Carries the last three planets of a robot joint and the driven link. Zero is the main bearing's rear face; plus is toward the link. 2,000 a year.
- Bearing: 30 bore, 5 wide. Its inner ring is clamped by an M30 × 0.5 nut from 5 to 7.7.
- Link face at 9.2: six M3 on a 22 circle from 30°, 3 mm dowels at 0° and 180°, 14 mm spigot.
- Planets: 16.8 across, 12 out at 0°, 120°, 240°, on 4 mm dowel pins. With washers and play they need -8.4 to -0.8. An 8.8 mm sun turns between them.
- A 32 mm plate at -8.4 holds the pins' rear ends; three M2.5 on a 24 circle from 60°. The pins reach 1.6, ±0.5.
- A 4 mm rod on the axis, fixed here, reaches 4.2.
- Ring teeth at 39.2 diameter surround it.
- Peak 18 N m of torque or tilt, 500 N a pin.

Planet carrier and flange are one piece, so no joint between them can slip under 18 N m. 7075 keeps it light and strong. Seat, thread and spigot bore are turned in one chucking; the bays and holes are milled.

Three bays of 17.8 mm clear the planets by 0.5. The posts left between them are 3.7 wide at the inside and 7.6 at the M2.5 screws, and they tie the rear plate to the flange. In front of the bays the piece is at least 7 mm thick.

The pin holes are 3.98, a press for 4 mm dowels, and 3.1 deep. A nominal pin enters 2.4, so a long one still doesn't touch the floor. The rod's hole is 5 deep and leaves 2 mm under the spigot bore.

A 32 mm collar gives the bearing a 1 mm shoulder. The seat is 29.99, so the aluminium has room to grow. A 1 mm relief ends the nut's thread, and the flange beyond it is 29.2 so that bearing and nut pass over.

The model, in FreeCAD:

```python
"""Output carrier. The solid's z = 0 is the posts' rear end, at -8.4 in the brief; plus is toward the link.

Names that end in _Z count from the joint's rear face, 41.8 behind the brief's zero.
"""

import math
import FreeCAD as App
import Part
from FreeCAD import Vector

EDGE, LEAD_IN = 0.2, 0.3
NOSE_Z = 49.5
FLANGE_Z = 51
ROD_SEAT = 5
MODULE = 0.4
SUN_TEETH = 20
PLANET_TEETH = 40
PLANETS = 3
GEAR_END_Z = 41
PIN_D = 4
WASHER_T = 0.2
SECOND_FACE = 7
PLANET_PLAY = 0.2
PLATE_D = 32
PLATE_M = 2.5
PLATE_PCD = 24
PLATE_DRILL = 6.4
BAY_D, POST_ROOT_D = 17.8, 17  # room for the planets and the sun between the carrier's posts
DOWEL_HOLE_D = 3.98  # an undersize reamer gives pins and rod their press fit
DOWEL_SEAT = 3.1
PIN_PCD = MODULE * (SUN_TEETH + PLANET_TEETH)
POST_H = SECOND_FACE + 2 * WASHER_T + PLANET_PLAY
POST_Z = GEAR_END_Z - POST_H
FLANGE_D = 30
OUTPUT_BEARING_W = 5
FLANGE_SEAT_D = FLANGE_D - 0.01
RETAINER_T = 0.8
RUN_OUT_W, FLANGE_END_D = 1, 29.2  # the thread's relief, and the flange beyond the thread
FLANGE_M = 3
FLANGE_PCD = 22
FLANGE_HOLES = 6
FLANGE_DRILL = 7.5
FLANGE_DOWEL_D, FLANGE_DOWEL_DEPTH, PILOT_D, PILOT_DEPTH = 3, 4, 14, 3
OUTPUT_BEARING_Z = GEAR_END_Z + RETAINER_T
SHIM_Z = OUTPUT_BEARING_Z + OUTPUT_BEARING_W
THREAD_Z = SHIM_Z + RUN_OUT_W / 2

UP, DOWN = Vector(0, 0, 1), Vector(0, 0, -1)


def polar(r, angle):
    return r * math.cos(math.radians(angle)), r * math.sin(math.radians(angle))


def spaced(count, start=0):
    return [start + 360 * k / count for k in range(count)]


def circle_of(pcd, angles):
    return [polar(pcd / 2, a) for a in angles]


PIN_XY = circle_of(PIN_PCD, spaced(PLANETS))
POST_XY = circle_of(PLATE_PCD, spaced(PLANETS, 180 / PLANETS))
FLANGE_XY = circle_of(FLANGE_PCD, spaced(FLANGE_HOLES, 180 / FLANGE_HOLES))
FLANGE_DOWEL_XY = circle_of(FLANGE_PCD, spaced(2))


def contour(*corners, origin=0):
    """The half section of a turned piece as (radius, 0, z), from corners (diameter, z) or (diameter, z, chamfer)."""
    at = [Vector(c[0] / 2, 0, c[1] - origin) for c in corners]
    points = []
    for k, corner in enumerate(corners):
        if len(corner) > 2:
            for n in (k - 1, k + 1):
                way = at[n % len(at)] - at[k]
                points.append(at[k] + way * (corner[2] / way.Length))
        else:
            points.append(at[k])
    return points


def half_section(points):
    return Part.Face(Part.makePolygon(points + [points[0]]))


OUTPUT_CARRIER = contour(
    (PLATE_D, POST_Z, EDGE), (PLATE_D, OUTPUT_BEARING_Z), (FLANGE_SEAT_D, OUTPUT_BEARING_Z),
    (FLANGE_SEAT_D, NOSE_Z - (FLANGE_SEAT_D - FLANGE_END_D) / 2), (FLANGE_END_D, NOSE_Z), (FLANGE_END_D, FLANGE_Z, LEAD_IN),
    (PILOT_D, FLANGE_Z, LEAD_IN), (PILOT_D, FLANGE_Z - PILOT_DEPTH), (0, FLANGE_Z - PILOT_DEPTH), (0, POST_Z), origin=POST_Z)


def planet_bays():
    bay = Part.makeCylinder(BAY_D / 2, POST_H, Vector(PIN_PCD / 2, 0, 0))
    bays = [bay.rotated(Vector(0, 0, 0), UP, a) for a in spaced(PLANETS)]
    return Part.makeCylinder(POST_ROOT_D / 2, POST_H).multiFuse(bays).removeSplitter()


def countersunk_hole(radius, sink_radius, depth, at, way):
    """A blind hole with a 90 degree countersink, from its mouth along way."""
    hole = Part.makeCylinder(radius, depth, at, way)
    return hole.fuse(Part.makeCone(sink_radius, radius, sink_radius - radius, at, way))


face = FLANGE_Z - POST_Z

# second carrier and output flange in one
carrier = half_section(OUTPUT_CARRIER).revolve(Vector(0, 0, 0), UP, 360)

run_out_base = Vector(0, 0, THREAD_Z - POST_Z - RUN_OUT_W)
run_out = Part.makeCylinder(FLANGE_D, RUN_OUT_W, run_out_base).cut(
    Part.makeCylinder(FLANGE_END_D / 2, RUN_OUT_W, run_out_base))
carrier = carrier.cut(run_out)
carrier = carrier.cut(planet_bays()).removeSplitter()

holes = [countersunk_hole(DOWEL_HOLE_D / 2, PIN_D / 2 + LEAD_IN, DOWEL_SEAT, Vector(x, y, POST_H), UP)
         for x, y in PIN_XY]
holes.append(countersunk_hole(DOWEL_HOLE_D / 2, PIN_D / 2 + LEAD_IN, ROD_SEAT, Vector(0, 0, POST_H), UP))
holes += [Part.makeCylinder(PLATE_M / 2, PLATE_DRILL, Vector(x, y, 0), UP) for x, y in POST_XY]
holes += [Part.makeCylinder(FLANGE_M / 2, FLANGE_DRILL, Vector(x, y, face), DOWN) for x, y in FLANGE_XY]
holes += [countersunk_hole(FLANGE_DOWEL_D / 2, FLANGE_DOWEL_D / 2 + LEAD_IN, FLANGE_DOWEL_DEPTH, Vector(x, y, face), DOWN)
          for x, y in FLANGE_DOWEL_XY]
for hole in holes:
    carrier = carrier.cut(hole)

result = carrier.removeSplitter()
Part.show(result)
```
